Two of these brackets join a kettle's folding handle to its body, so we need 3,000 a year. Distances are from the kettle's upright axis and from the pivot axis, which is level and points outward from it.

The body's shoulder is 1 mm copper. In section it is an arc of 30 mm radius, centred 57.5 mm out and 46.4 mm below the pivot. The bracket stands on that arc. Its inner face must be flat and upright, 70 mm out, with room for a spring washer of 14 mm outside diameter round the pivot. The pivot pin is 7.8 mm thick and turns in the bracket through 104 degrees each way.

The handle's leg pulls up with 60 N, 2 mm inside the inner face. A wire on the handle circles the pivot, with its near side 10.2 mm from the axis. The shoulder gets steam inside and must not leak.

The pull comes up beside the bracket, so it bends the foot as well as lifting it. I use 2.5 mm copper plate, laser cut and then pressed to the shoulder's curve, with a bend radius of one thickness.

The upright is 18 mm wide, rounded at 9 mm radius about an 8.0 mm bore. That backs the whole washer and passes under the wire.

The foot follows the shoulder with a 0.05 mm gap. Three 3 mm rivets hold it in a triangle, so it can't rock, and their heads are countersunk flush. The holes are drilled after pressing, so that they stay true. Across the first two holes the bending is about 60 × 7.5 = 450 Nmm, or roughly 45 MPa. That is the weakest section, and soft copper gives at around 50. The rivets carry, and tin run into the gap only seals.

The model, in FreeCAD:

```python
"""Lug: the bracket in its place on the kettle. X points outward from the kettle's upright axis, z is up from its base, and the pivot axis lies at PIVOT_Z."""

import math

import FreeCAD as App
import Part
from FreeCAD import Vector

PLATE = 2.5  # thickness of the lug
RIVET_PLAY = 0.1
BASE_R = 49  # flat base
BELLY = [(32, 60), (100, 30), (300, 8)]
SHOULDER_R = 30
LUG_X, LUG_W, LUG_BEND_R, PIVOT_Z = 70, 18, 2.5, 150
TOE_SLOPE, TOE_CORNER, FOOT_GAP = 54, 6, 0.05  # the toe runs on a little for its rivet, and tin seals the gap
LUG_RIVET_AT = [(35.5, -3.4), (35.5, 3.4), (45.5, 0)]  # a triangle, so that the foot can't rock
LUG_RIVET_D = 3
LUG_RIVET_SINK = 5.2
SHOULDER_D = 7.8
PIVOT_PLAY = 0.2


def run(x, z, heading, moves):
    """The end of a chain of tangent arcs, and the heading there."""
    for radius, turn in moves:
        start, heading = math.radians(heading), heading + turn
        end = math.radians(heading)
        x += radius * (math.sin(end) - math.sin(start))
        z += radius * (math.cos(start) - math.cos(end))
    return x, z, math.radians(heading)


def on_foot(slope, turn=0):
    """A place on the top of a lug's foot, with z square to it."""
    return (
        App.Placement(Vector(0, 0, 0), App.Rotation(Vector(0, 0, 1), turn))
        * App.Placement(SHOULDER, App.Rotation(Vector(0, 1, 0), slope))
        * App.Placement(Vector(0, 0, SHOULDER_R + FOOT_GAP + PLATE), App.Rotation())
    )


_x, _z, _heading = run(BASE_R, 0, 0, BELLY)
SHOULDER = Vector(
    _x - SHOULDER_R * math.sin(_heading), 0, _z + SHOULDER_R * math.cos(_heading)
)  # the centre of its curve
LUG_RIVETS = [on_foot(slope, turn) for slope, turn in LUG_RIVET_AT]


def lug_form(grown=0):
    """What lies behind a lug: an upright wall, blended into the shoulder."""
    shoulder = Part.makeTorus(
        SHOULDER.x, SHOULDER_R + FOOT_GAP + grown, Vector(0, 0, SHOULDER.z), Vector(0, 0, 1)
    ).rotated(Vector(0, 0, 0), Vector(0, 0, 1), 180)  # keeps the seam away from the lug
    wall = Part.makeBox(LUG_X, 2 * LUG_X, LUG_X, Vector(grown, -LUG_X, SHOULDER.z))
    around = Part.makeBox(
        2 * LUG_W, 1.5 * LUG_W, 4 * LUG_W, Vector(LUG_X - LUG_W, -0.75 * LUG_W, PIVOT_Z - 2 * LUG_W)
    )
    form = shoulder.fuse(wall).removeSplitter().common(around).removeSplitter()
    middle = Vector(LUG_X + grown, 0, PIVOT_Z)
    upright = min(form.Faces, key=lambda face: face.CenterOfMass.distanceToPoint(middle))
    bend = min(upright.Edges, key=lambda edge: edge.CenterOfMass.z)
    return form.makeFillet(LUG_BEND_R + PLATE - grown, [bend])


toe = on_foot(TOE_SLOPE)
toe_z = toe.multVec(Vector(0, 0, -PLATE)).z

side = LUG_W / 2
flat = side - TOE_CORNER
corner_z = toe_z + TOE_CORNER
bulge = TOE_CORNER * math.sqrt(0.5)
outline = Part.Face(
    Part.Wire(
        [
            Part.Arc(
                Vector(0, -side, PIVOT_Z), Vector(0, 0, PIVOT_Z + side), Vector(0, side, PIVOT_Z)
            ).toShape(),
            Part.LineSegment(Vector(0, side, PIVOT_Z), Vector(0, side, corner_z)).toShape(),
            Part.Arc(
                Vector(0, side, corner_z),
                Vector(0, flat + bulge, corner_z - bulge),
                Vector(0, flat, toe_z),
            ).toShape(),
            Part.LineSegment(Vector(0, flat, toe_z), Vector(0, -flat, toe_z)).toShape(),
            Part.Arc(
                Vector(0, -flat, toe_z),
                Vector(0, -flat - bulge, corner_z - bulge),
                Vector(0, -side, corner_z),
            ).toShape(),
            Part.LineSegment(Vector(0, -side, corner_z), Vector(0, -side, PIVOT_Z)).toShape(),
        ]
    )
).extrude(Vector(2 * LUG_X, 0, 0))
pivot_hole = Part.makeCylinder(
    (SHOULDER_D + PIVOT_PLAY) / 2, 2 * LUG_X, Vector(0, 0, PIVOT_Z), Vector(1, 0, 0)
)
outline = outline.cut(pivot_hole)

above_toe = Part.makeBox(
    4 * LUG_W, 4 * LUG_W, 4 * LUG_W, Vector(-4 * LUG_W, -2 * LUG_W, -2 * LUG_W)
)
above_toe.Placement = toe

lug = lug_form(PLATE).cut(lug_form()).common(outline).common(above_toe)
for place in LUG_RIVETS:
    down = Vector(0, 0, -1)
    hole = Part.makeCylinder((LUG_RIVET_D + RIVET_PLAY) / 2, 2 * PLATE, Vector(0, 0, 0), down)
    sink = Part.makeCone(LUG_RIVET_SINK / 2, 0, LUG_RIVET_SINK / 2, Vector(0, 0, 0), down)
    rivet = hole.fuse(sink)
    rivet.Placement = place
    lug = lug.cut(rivet)

result = lug.removeSplitter()
Part.show(result)
```
